A cored iron casting on a robot is left with a round hole in its side, which opens into a room full of cables. It needs a lid.

- The hole is 54 mm across and bored 10 mm deep. Round it is a machined face 86 mm across.
- Six M3 threads, 7 mm deep, stand evenly on a 65 mm circle about the hole.
- Dust and splashed water must stay out, to IP54. Liquid sealant is allowed.
- Hoses and sleeves brush past, so no screw head may stand out.
- It carries no load and comes off perhaps once in the robot's life.
- It is in plain view.
- Number needed: 1,200 a year.

Everything about this lid is round, so it is turned from 6061 bar, then drilled and painted. Aluminium turns fast, and there is no load to ask for more.

A spigot 53.8 across and 8 long drops into the 54 hole with 0.1 mm a side. It centres the cap, so the six screws find their threads. Its inside is bored to 46.

The flange is 80 across, which leaves 3 mm of machined face showing all round and a 13 mm wide band for the sealant. The cap stands 6.5 mm proud. That height comes from the screws: an M3 head is 3 high and sits in a counterbore 3.5 deep, with 3 mm of metal left under it. The outer edge steps in to 75 across above the 4 mm flange.

CAD program (CadQuery, mm):

```python
"""Round cap."""

import cadquery as cq

LEAD_IN = 0.5
CLEAR = {3: 3.4, 4: 4.5, 5: 5.5, 6: 6.6, 8: 9, 10: 11, 12: 13.5, 16: 17.5, 20: 22}

CAP = 80
CAP_BORE = 54
ROUND_CAP_SEAT = 3

# Flange with a raised face
cap = (
    cq.Workplane("XY")
    .circle(CAP / 2)
    .extrude(4)
    .faces("<Z or >Z")
    .edges()
    .chamfer(LEAD_IN)
    .faces(">Z")
    .workplane()
    .circle((CAP - 5) / 2)
    .extrude(2.5)
    .faces(">Z")
    .edges()
    .chamfer(LEAD_IN)
)

# Hollow spigot
cap = (
    cap.faces("<Z")
    .workplane()
    .circle((CAP_BORE - 0.2) / 2)
    .extrude(8)
    .faces("<Z")
    .workplane()
    .hole(CAP_BORE - 8, 9)
    .faces("<Z")
    .edges()
    .chamfer(LEAD_IN)
)

# Screw holes
result = (
    cap.faces(">Z")
    .workplane()
    .polarArray(65 / 2, 0, 360, 6)
    .cboreHole(CLEAR[3], 6.5, 6.5 - ROUND_CAP_SEAT)
)
```
